A robot arm has ball-shaped joints, and people sit right beside them. Each ball is a housing with an open half, through which technicians reach the electronics. This part closes that half.

Sizes count from the ball's centre, which lies in the plane of the housing's rim.
- The housing is a sphere 150 mm across; the cover continues it without a step.
- A spigot rises 8 mm above the rim. Its outside tapers from 72.85 mm radius at the rim to 72.41 mm at the top.
- The spigot has four radial M2 threads, 5 mm above the rim, at 45°, 135°, 225° and 315°.
- Parts inside reach 70 mm from the centre.
- Nothing may stand out that could catch skin or a sleeve.
- It carries no load but knocks and a leaning hand.
- Ten are needed a year.

The cover has to finish a sphere, slip over a spigot and let no screw head stand out. Ten a year don't pay for a press tool, and turning a half ball from solid wastes nearly all the metal. Spinning 5052 sheet over a ball-shaped mandrel needs one simple tool.

The shell is a plain half sphere, 75 mm in radius outside and 73 inside. The 2 mm wall leaves 0.15 mm of play round the spigot's foot, so the cover centres itself and still lifts off by hand. It also leaves 3 mm to the parts inside.

Four radial holes of 2.4 mm take M2 countersunk screws. The countersinks go about 1.4 mm into the wall, and the heads lie some 0.3 mm below the surface. There is no flange or lip at the rim, so the seam is only a line. The shell is polished and plated after drilling.

The part in build123d (millimetres):

```python
"""Large ball cover."""

import math
from collections import namedtuple
from types import SimpleNamespace as Sizes
from build123d import *

SNUG = 0.01
EDGE = 0.3
PITCH = {2: 0.4, 2.5: 0.45, 3: 0.5, 4: 0.7, 5: 0.8, 6: 1, 8: 1.25, 12: 1, 30: 1.5}
DRILL_POINT = 140
LARGE = Sizes(
    name="Large", ratio=160, rated=35, peak=64, phases=("AWG22", 1.2, 4), ball_d=150, hollow_r=41, board_z=15,
    seat_z=61, body_d=73, spline_d=70, flange_d=86, flange_pcd=79, ring_t=1.5, cap_t=4.5, neck_d=71, screw=3, cap_screw_l=12,
    bearing=(50, 66, 8), bearing_z=65, seal=(55, 63, 4), face_z=79,
    pilot_d=30, link_pcd=41, link_screw=5, link_grip=8, dowel=(4, 10), tie_pcd=54,
    gear_z=49.5, spline_w=6, spline_pcd=62, spline_screws=12, spline_screw_l=16, cup_d=51, ring_bore=54, disc_d=53, disc_t=3,
    boss=(16, 32, 3), boss_pcd=24, boss_screws=9, boss_screw=(4, 12), wave_bore=20, wave_pcd=26, wave_t=4.5, wave_screw=(3, 8),
    stator=(35, 50, 10), stator_z=35.5, rotor_bore=20, carrier_d=55, carrier_z=28, lead_d=5,
    rear_bearing=(17, 26, 5), front_bearing=(12, 18, 4), shaft_flange_d=33, tube_bore=10, tube_z=11,
    brake_d=40, brake_z=21, brake_pcd=46, brake_screw=2.5, armature_d=36, reader_screw_l=16, ring_d=26, ring_w=3)
SMALL = Sizes(
    name="Small", ratio=100, rated=7, peak=19, phases=("AWG22", 1.2, 1.5), ball_d=115, hollow_r=33, board_z=10,
    seat_z=47, body_d=52, spline_d=50, flange_d=63, flange_pcd=57, ring_t=2.5, cap_t=3, neck_d=48, screw=2.5, cap_screw_l=10,
    bearing=(30, 41, 5), bearing_z=52, seal=(34, 42, 3), face_z=62,
    pilot_d=16, link_pcd=24, link_screw=3, link_grip=5, dowel=(2.5, 6), tie_pcd=40,
    gear_z=39.5, spline_w=4.5, spline_pcd=44, spline_screws=6, spline_screw_l=12, cup_d=35.5, ring_bore=37, disc_d=34, disc_t=2.5,
    boss=(11, 23, 2), boss_pcd=17, boss_screws=6, boss_screw=(3, 8), wave_bore=14, wave_pcd=19, wave_t=3, wave_screw=(2, 6),
    stator=(26, 38, 7), stator_z=29, rotor_bore=15, carrier_d=41, carrier_z=22, lead_d=4,
    rear_bearing=(12, 21, 5), front_bearing=(8, 12, 3.5), shaft_flange_d=24, tube_bore=6.4, tube_z=9,
    brake_d=30, brake_z=16.5, brake_pcd=34, brake_screw=2, armature_d=27, reader_screw_l=12, ring_d=22, ring_w=2.5)
HEAVY = Sizes(**vars(LARGE) | dict(
    name="Shoulder", rated=70, peak=90, phases=("AWG20", 1.5, 6),
    seat_z=55.5, body_d=88, spline_d=85, flange_d=100, flange_pcd=94, ring_t=6, cap_t=4, neck_d=80, cap_screw_l=16,
    bearing=(60, 76, 8), bearing_z=66, seal=(65, 73, 4), face_z=80, link_grip=7,
    gear_z=47.5, spline_w=7, spline_pcd=75, cup_d=63.5, ring_bore=67, disc_d=63,
    boss=(20, 40, 3), boss_pcd=30, boss_screw=(5, 12), wave_bore=24, wave_pcd=30,
    stator=(52, 68, 8), rotor_bore=36, shaft_flange_d=42, bell_d=73, bell_z=30.5, rooms=((62, 26), (75, 30))))
LARGE.kin, SMALL.kin, HEAVY.kin = LARGE, SMALL, LARGE  # the size of the other drive in the same ball, which has the same brake, encoders and rotor bearings
WINDING_H = 3
DISC_LIP = 1.5
PILOT_H = 2.5
NOSE_H = 2
BRAKE_FLANGE_T = 1.5
STATOR_STEP = 0.7
COVER_WALL = 2
COVER_PLAY = 0.15
SPIGOT_H = 8
COVER_SCREW = (2, 6)
SUNK_HEAD = 2.24
CLEAR = {2: 2.4, 2.5: 2.9, 3: 3.4, 4: 4.5, 5: 5.5, 6: 6.6, 8: 9}
for s in (LARGE, SMALL, HEAVY):
    s.ring_top = s.seat_z + s.ring_t
    s.bearing_top = s.bearing_z + s.bearing[2]
    s.cup_top = s.bearing_z - DISC_LIP
    s.disc_top = s.cup_top + s.disc_t
    s.boss_z = s.cup_top - s.boss[2]
    s.stator_top = s.stator_z + s.stator[2]
    s.floor_z = s.stator_z - WINDING_H - 0.5
    s.rear_z = s.floor_z - 1 - s.rear_bearing[2]
    s.front_z = s.gear_z + NOSE_H - s.front_bearing[2]
    s.tube_d = s.front_bearing[0] - SNUG / 2
    s.tail_z = s.tube_z + s.ring_w
    s.brake_seat = s.carrier_z - BRAKE_FLANGE_T
    s.reader_z = s.floor_z - s.reader_screw_l
    s.head_z = s.ring_top - s.screw - EDGE
    s.lead_r = (s.kin.stator[1] - s.lead_d) / 2 - STATOR_STEP
    s.liner_z = (s.tube_z + s.kin.face_z + PILOT_H - 1) / 2
    s.spigot_r = s.ball_d / 2 - COVER_WALL - COVER_PLAY
UP = (Align.CENTER, Align.CENTER, Align.MIN)
Holes = namedtuple("Holes", "mouths along d depth kind blind head sink", defaults=("drill", False, None, 0))


def polar(r, angle, z=0):
    return Vector(r * math.cos(math.radians(angle)), r * math.sin(math.radians(angle)), z)


def bolt_circle(pcd, count, z, start=0):
    return [polar(pcd / 2, start + 360 * k / count, z) for k in range(count)]


def head_depth(holes):
    return holes.head[1] if holes.head else 0


def pilot_drill(holes):
    """Diameter and full depth of the drill that comes before a tap or reamer."""
    less, deeper = (PITCH[holes.d], 2 * PITCH[holes.d]) if holes.kind == "tap" else (0.2, 0.6) if holes.kind == "ream" else (0, 0)
    return holes.d - less, holes.depth + deeper * holes.blind


def drill(*patterns):
    """Cuts patterns of holes in the part that is being built."""
    for holes in patterns:
        d, depth = pilot_drill(holes)
        with Locations(*[Plane(mouth, z_dir=holes.along) for mouth in holes.mouths]):
            Cylinder(holes.d / 2, holes.depth, align=UP, mode=Mode.SUBTRACT)
            if holes.blind:
                Cylinder(d / 2, depth, align=UP, mode=Mode.SUBTRACT)
                with Locations((0, 0, depth)):
                    Cone(d / 2, 0, d / 2 / math.tan(math.radians(DRILL_POINT / 2)), align=UP, mode=Mode.SUBTRACT)
            if holes.head:
                Cylinder(holes.head[0] / 2, holes.head[1], align=UP, mode=Mode.SUBTRACT)
            if holes.sink:
                with Locations((0, 0, head_depth(holes))):
                    Cone(holes.sink / 2, holes.d / 2, (holes.sink - holes.d) / 2, align=UP, mode=Mode.SUBTRACT)


def contour(*points):
    """A closed outline from corners (u, v, chamfer, radius of the arc that ends there), as points (u, v, radius)."""
    points, out = [(*p, 0, 0)[:4] for p in points], []
    for before, (u, v, size, arc), after in zip(points[-1:] + points, points, points[1:] + points[:1]):
        for other in (before, after) if size else (None,):
            step = size / math.dist(other[:2], (u, v)) if size else 0
            out.append((u + step * (other[0] - u), v + step * (other[1] - v), 0) if size else (u, v, arc))
    return out


def outline(points, plane=Plane.XZ):
    """The sketch inside a contour; on the XZ plane it is the half section of a turned piece."""
    with BuildSketch(plane) as sketch:
        with BuildLine():
            for a, b in zip(points, points[1:] + points[:1]):
                RadiusArc(a[:2], b[:2], b[2]) if b[2] else Line(a[:2], b[:2])
        make_face()
    return sketch.sketch


def cover_screw_seats(s):
    return [Plane(p, z_dir=(p.X, p.Y, 0)) for p in bolt_circle(s.ball_d - 1, 4, SPIGOT_H - 3, 45)]


def ball_cover_profile(s):
    r, inside = s.ball_d / 2, s.ball_d / 2 - COVER_WALL
    return contour((inside, 0, 0, inside), (r, 0), (0, r, 0, -r), (0, inside))


def ball_cover_holes(s):
    m = COVER_SCREW[0]
    return [Holes([p.origin + p.z_dir * 0.5], -p.z_dir, CLEAR[m], COVER_WALL + 1, sink=SUNK_HEAD * m + 1) for p in cover_screw_seats(s)]


s = LARGE

with BuildPart() as cover:
    revolve(outline(ball_cover_profile(s)), Axis.Z)
    drill(*ball_cover_holes(s))

result = cover.part
```
